Wanted: the mast and camera head of a toy Mars rover, 100,000 a year, posed by a child's hand.

- It tilts about a fixed round bar, 4.0 mm across, between cheeks 8.3 mm apart. Take the bar's axis as the origin.
- The bracket's top is 4.0 mm below the axis. Right under the bar it has an opening 4.2 mm wide from front to back.
- It tilts about 90° forward and back and stays at any angle. With its head it may weigh up to 1.1 mN·m about the bar.
- A child snaps it on with a thumb push of up to 30 N, and must feel it seat.
- The head faces forward, looks like a set of cameras and ends no more than 70 mm above the axis.
- It stands in sun at up to 60 °C.

Head, post and foot are one ABS moulding that parts through the post, front from back, so it needs no slides.

The foot is a clip that opens forward. Its seat is 3.8 mm, so the bar spreads it by 0.2 mm and friction holds the mast, at an estimated 5 mN·m against 1.1 of weight. A short, thick clip would be too stiff for that. I draw its back out to 4.2 mm behind the bar's axis and thin it to 1 mm, which makes the spring longer. I estimate 0.9% strain when seated and 2% while snapping on; both need a test. Shoulders of 0.5 mm behind the seat stop the bar, so the child feels it arrive. The lips stand in the middle 4 mm, with a window behind them for the mould.

As the mast tilts back, the foot's rear corners pass the edges of the bracket's opening, which lie 4.52 mm from the axis. Corners of 2 mm radius would swing at 4.46 mm, and two mouldings can vary by more than the 0.06 mm between them, so the foot might catch there. I round the corners to 2.4 mm: they swing at 4.33 mm, which leaves 0.19 mm.

The post is 4 mm thick. The head is a 9 mm barrel, hollowed from behind to avoid sink marks, with a lens, a square window and three hoods cored from the front. It ends 55 mm above the axis.

The model, in CadQuery:

```python
"""Camera mast."""

import math
import cadquery as cq

WALL = 1.2
DRAFT, SHUT_OFF = 0.7, 3  # degrees: the usual draft, and that of steel that shuts on steel
LEAD_IN = 0.3
PINCH, JAW_LIP = 0.2, 0.22  # jaws are drawn as moulded: the bar spreads them by PINCH, which gives the friction; each jaw's lip over its seat
FOOT_W, FOOT_R, FOOT_WINDOW, MAST_BAR_D = 8, 3.1, 4, 4
FOOT_BACK, FOOT_T, FOOT_CORNER, FOOT_RELIEF = 4.2, 1, 2.4, 2.8  # its back is drawn out between the cheeks, so that it is long enough to spring; its corners swing clear of the bracket's opening
ROD_D, MAST_SLEEVE_D, MAST_SLEEVE = 4, 5.4, (8.6, 18.8)
NECK_W, NECK_Z = 4.8, 32.3
BARREL_Z, BARREL_R, BARREL_X, BANDS = 40.9, 4.5, 14.8, (-11.2, -2.2, 9.2)
LENS_X, LENS_D, WINDOW_X, WINDOW_W, PIPE_D, HOOD_RIBS = -6.6, 6.6, 4, 5.4, 1.8, (-3.7, 0, 3.7)
SHELF_X, SHELF_Y, SHELF_Z, SHELF_T = 16.4, 5.3, 44.7, 1.7
HOOD_LENS_D, HOOD_LENS_Z, BARREL_RIB = 4.6, 50.6, 1
HOODS, HOOD_Y, HOOD_T = [(-14.8, -8.8, 52.6, 1.2), (-7, 7, 55, 1.8), (8.8, 14.8, 52.6, 1.2)], 4.3, 0.9  # from x, to x, top, corner
TOP, SIDE, FRONT = "XY", "YZ", "XZ"  # sketches in (x, y), (y, z), (x, z); distances along +z, +x, -y


def rect(u0, u1, v0, v1, r=0.0, corners=None):
    sketch = cq.Sketch().push([((u0 + u1) / 2, (v0 + v1) / 2)]).rect(u1 - u0, v1 - v0).reset()
    return sketch.vertices(corners).fillet(r).reset() if r else sketch


def centred(u, v, width, height, r=0.0):
    return rect(u - width / 2, u + width / 2, v - height / 2, v + height / 2, r)


def disc(u, v, d):
    return cq.Sketch().push([(u, v)]).circle(d / 2).reset()


def hood_outline(x0, x1, bottom, top, r):
    return rect(x0, x1, bottom, top, r, ">Y")


def both_sides(half):
    return [*half, *((-u, v) for u, v in half[::-1])]


def prism(sketch, plane, start, end, taper=0.0):
    """The sketch extruded from start to end; it narrows toward end by taper degrees."""
    return cq.Workplane(plane).workplane(offset=start).placeSketch(sketch).extrude(end - start, taper=taper)


def prism_both(sketch, plane, reach):
    """Drafted both ways from the parting at 0."""
    return prism(sketch, plane, 0, reach, DRAFT).union(prism(sketch, plane, 0, -reach, DRAFT))


def rod(a, b, d):
    a, b = cq.Vector(*a), cq.Vector(*b)
    return cq.Solid.makeCylinder(d / 2, (b - a).Length, a, b - a)


def clip_room(bar, length, lips, reach, depth, back, slit):
    """The room in a clip about the x axis that opens to the front. Nothing lies behind the lips, so it draws straight."""
    seat, slope = (bar - PINCH) / 2, math.tan(math.radians(DRAFT))
    plane = cq.Plane(origin=(-length / 2, 0, 0), xDir=(0, 0, 1), normal=(1, 0, 0))

    # the ends: a seat that pinches the bar and is open to the front, and a slit to depth behind
    cradle = (
        cq.Workplane(plane)
        .moveTo(-seat, 0)
        .threePointArc((0, -seat), (seat, 0))
        .lineTo(seat + reach * slope, reach)
        .lineTo(-seat - reach * slope, reach)
        .close()
        .extrude(length)
    )
    relief = (
        cq.Workplane(plane)
        .polyline(both_sides([(slit / 2 - depth * slope, -depth), (slit / 2, reach / 2)]))
        .close()
        .extrude(length)
        .edges("|X")
        .fillet(min(0.4 * slit, 0.9))
    )

    # the middle: a mouth between two lips that flares to the front, and a window as wide as the seat behind
    lip = seat - JAW_LIP
    lip_height = math.sqrt(seat**2 - lip**2)  # where a lip leaves the seat, from the bar's axis
    land = lip_height + LEAD_IN
    flare = lip + 0.4 * (reach - land)
    half_way = math.acos(lip / seat) / 2
    arc_u, arc_v = seat * math.cos(half_way), seat * math.sin(half_way)
    jaws = (
        cq.Workplane(plane)
        .moveTo(seat, 0)
        .threePointArc((arc_u, arc_v), (lip, lip_height))
        .lineTo(lip, land)
        .lineTo(flare, reach)
        .lineTo(-flare, reach)
        .lineTo(-lip, land)
        .lineTo(-lip, lip_height)
        .threePointArc((-arc_u, arc_v), (-seat, 0))
        .lineTo(-seat - back * slope, -back)
        .lineTo(seat + back * slope, -back)
        .close()
        .extrude(length)
    )

    # the middle is lips long at the bar; it narrows toward the mouth
    middle = prism(centred(0, 0, lips + 2 * back * math.tan(math.radians(SHUT_OFF)), 4 * bar), FRONT, -back, reach, SHUT_OFF)
    return cradle.union(relief).cut(middle).union(jaws.intersect(middle))


def make_camera_mast():
    shelf_top, pipe_x, pipe_z = SHELF_Z + SHELF_T, BARREL_X + 0.3, BARREL_Z - BARREL_R - 0.4

    # post
    neck = (
        cq.Workplane(TOP)
        .workplane(offset=NECK_Z)
        .rect(NECK_W, NECK_W)
        .extrude(BARREL_Z - 2 - NECK_Z)
        .edges("|Z")
        .chamfer(0.5)
    )
    mast = (
        cq.Workplane(obj=rod((0, 0, FOOT_R - 1), (0, 0, NECK_Z + 1), ROD_D))
        .union(rod((0, 0, MAST_SLEEVE[0]), (0, 0, MAST_SLEEVE[1]), MAST_SLEEVE_D))
        .union(neck)
    )

    # foot: a clip that opens to the front, with a window behind its lips
    foot = (
        cq.Workplane(SIDE)
        .workplane(offset=-FOOT_W / 2)
        .moveTo(0, -FOOT_R)
        .lineTo(FOOT_BACK - FOOT_CORNER, -FOOT_R)
        .tangentArcPoint((FOOT_BACK, FOOT_CORNER - FOOT_R), relative=False)
        .lineTo(FOOT_BACK, FOOT_R - FOOT_CORNER)
        .tangentArcPoint((FOOT_BACK - FOOT_CORNER, FOOT_R), relative=False)
        .lineTo(0, FOOT_R)
        .threePointArc((-FOOT_R, 0), (0, -FOOT_R))
        .close()
        .extrude(FOOT_W)
    )
    mast = mast.union(foot).cut(
        clip_room(MAST_BAR_D, FOOT_W + 1, FOOT_WINDOW, FOOT_R + 0.1, FOOT_BACK - FOOT_T, FOOT_BACK + 0.1, FOOT_RELIEF)
    )

    # barrel with its bands, lens, window, end knob and pipe
    barrel = (
        cq.Workplane(obj=rod((-BARREL_X, 0, BARREL_Z), (BARREL_X, 0, BARREL_Z), 2 * BARREL_R))
        .edges("%CIRCLE")
        .fillet(0.6)
    )
    mast = mast.union(barrel)
    for x in BANDS:
        band = (
            cq.Workplane(FRONT, origin=(x, 0, BARREL_Z))
            .polyline([(-0.8, 1), (0.8, 1), (0.8, BARREL_R - 0.3), (0.5, BARREL_R + 0.6), (-0.5, BARREL_R + 0.6), (-0.8, BARREL_R - 0.3)])
            .close()
            .revolve(360, (0, 0), (1, 0))
        )
        mast = mast.union(band)
    mast = (
        mast.union(prism(disc(LENS_X, BARREL_Z, LENS_D), FRONT, 1.5, SHELF_Y + 0.1, 3))
        .cut(prism(disc(LENS_X, BARREL_Z, LENS_D - 2 * WALL), FRONT, SHELF_Y + 0.1, BARREL_R + 0.1, 5))
        .union(prism(centred(WINDOW_X, BARREL_Z, WINDOW_W, WINDOW_W, 0.6), FRONT, 2.5, BARREL_R + 0.15, 5))
        .cut(prism(centred(WINDOW_X, BARREL_Z, WINDOW_W - 1.8, WINDOW_W - 1.8), FRONT, BARREL_R + 0.15, BARREL_R - 0.55, 5))
    )
    knob = cq.Solid.makeCone(
        4.4 / 2, 4 / 2, SHELF_X + 0.6 - (BARREL_X - 1), cq.Vector(-BARREL_X + 1, 0, BARREL_Z), cq.Vector(-1, 0, 0)
    )
    bend = (
        cq.Workplane(TOP, origin=(pipe_x, 0, pipe_z + 1.5))
        .circle(PIPE_D / 2)
        .revolve(90, (-1.5, 0), (-1.5, 1))
    )
    mast = (
        mast.union(knob)
        .union(rod((pipe_x, 0, BARREL_Z), (pipe_x, 0, pipe_z + 1.5), PIPE_D))
        .union(rod((1, 0, pipe_z), (pipe_x - 1.5, 0, pipe_z), PIPE_D))
        .union(cq.Workplane(TOP, origin=(pipe_x, 0, BARREL_Z)).sphere(PIPE_D / 2))
        .union(bend)
    )

    # shelf and three hoods
    mast = mast.union(prism_both(rect(-SHELF_X, SHELF_X, SHELF_Z, shelf_top, 0.3), FRONT, SHELF_Y))
    mast = mast.union(prism(rect(-BARREL_X + 0.7, BARREL_X - 0.7, BARREL_Z + 2, SHELF_Z + 0.5), FRONT, -2.5, 2.5))
    for x0, x1, top, r in HOODS:
        mast = mast.union(prism_both(hood_outline(x0, x1, shelf_top - 0.5, top, r), FRONT, HOOD_Y))
        mast = mast.cut(
            prism(hood_outline(x0 + HOOD_T, x1 - HOOD_T, shelf_top + 0.05, top - HOOD_T, r - 0.7), FRONT, HOOD_Y, 1.1 - HOOD_Y, DRAFT)
        )
    # a lens at the back of the middle hood
    mast = mast.union(prism(disc(0, HOOD_LENS_Z, HOOD_LENS_D), FRONT, 1.1 - HOOD_Y, 1.7 - HOOD_Y, 10))
    mast = mast.cut(prism(disc(0, HOOD_LENS_Z, HOOD_LENS_D - 2), FRONT, 1.7 - HOOD_Y, 1.2 - HOOD_Y, 10))
    for x in HOOD_RIBS:
        mast = mast.union(prism(rect(x - 0.8, x + 0.8, shelf_top - 0.5, shelf_top + 4.8, 0.3), FRONT, -HOOD_Y, -HOOD_Y - 0.8, 10))

    # the barrel is hollow from behind, with a low rib in its middle
    hollow_r = BARREL_R - 1.2
    hollow = (
        cq.Workplane(SIDE, origin=(-BARREL_X, 0, BARREL_Z))
        .moveTo(0, hollow_r)
        .threePointArc((-hollow_r, 0), (0, -hollow_r))
        .lineTo(10, -hollow_r)
        .lineTo(10, hollow_r)
        .close()
        .extrude(2 * BARREL_X)
        .intersect(
            prism(
                rect(-BARREL_X + 1.3, BARREL_X - 1.3, BARREL_Z - BARREL_R + 1.1, BARREL_Z + BARREL_R - 1.1),
                FRONT, -BARREL_R - 1, 2.4, 2.5,
            )
        )
        .cut(prism(centred(0, BARREL_Z, BARREL_RIB, 2 * BARREL_R), FRONT, 2.5, 0.5, DRAFT))
    )
    return mast.cut(hollow)


result = make_camera_mast()
```
